Design the inner end wall of a battery box on a rail cart. It closes the box and anchors one end of the bar that holds the batteries down.

Datum: middle of the box's inner floor at this wall.

- The box is a folded steel channel, 373.2 mm wide inside, with 4 mm inner bend radii and sides 255.5 mm above the floor. The wall is welded between them.
- Two batteries, 214 mm high, stand in front. Their height can vary by 3 mm.
- The hold-down bar ends in a tongue 30 mm wide and 9.5 mm thick, centred on the box. Its underside lies 221.6 mm above the floor when clamped. It must hook in from the front, tilt slightly, and pull upward against the wall.
- Upward pull of the tongue: 0.8 kN, from a hand-tightened nut at the bar's other end.
- Dust and dripping water.
- 40 pieces a year.

This is a flat wall with one working feature, so it is laser cut from 3.4 mm S235 and welded in. At 373.2 × 255.5 mm it fills the channel. Its lower corners have a 5 mm radius, which clears the 4 mm bends.

The tongue hooks into a rectangular slot, so the bar needs no second bolt at the end that is hard to reach. The slot's top edge stands 231.1 mm above the floor, where the tongue's upper face bears when clamped. The slot is 15.5 mm high, which leaves 6 mm under the tongue for hooking in and for batteries of uneven height. Its 32 mm width gives the tongue 1 mm on each side.

Above the slot 24.3 mm of wall remains. As a beam over 32 mm it sees 800 N × 32 mm / 4 over 337 mm³, or 19 MPa.

CAD program (CadQuery, mm):

```python
"""Box back."""

import cadquery as cq

T_SHEET = 1.9
T_SKIN = 3.42
T_PLATE = 9.53
T_TOP = 12.7
T_PAD = 15.88
R_SKIN = 4
RAIL_H = 79.4
WHEEL_D = 200
AXLE_Z = RAIL_H + WHEEL_D / 2
HOUSE_ABOVE = 109
HOUSE_TOP = HOUSE_ABOVE + T_TOP
HUB_GAP = 28
HUB_L = 92
SHIM_T = T_SHEET
PAD_Z = AXLE_Z + HOUSE_TOP + HUB_GAP + HUB_L + SHIM_T
BEAM_Z = PAD_Z + T_PAD
BOX_W = 380
BOX_Z = 180
BOX_H = BEAM_Z - BOX_Z
BATTERY_H = 214
TONGUE_W = 30
CUSHION_T = 8
CUSHION_SQUEEZE = 0.4
TONGUE_ROOM = 6
BAR_UP = CUSHION_T - CUSHION_SQUEEZE
FOOT = (True, False, False)

slot = (
    cq.Workplane("XY", origin=(0, BATTERY_H + BAR_UP - TONGUE_ROOM, 0))
    .box(TONGUE_W + 2, T_PLATE + TONGUE_ROOM, T_SKIN, centered=FOOT)
)

result = (
    cq.Workplane("XY")
    .box(BOX_W - 2 * T_SKIN, BOX_H - T_SKIN, T_SKIN, centered=FOOT)
    .edges("|Z and <Y")
    .fillet(R_SKIN + 1)
    .cut(slot)  # the battery bar's tongue pivots under its roof
)
```
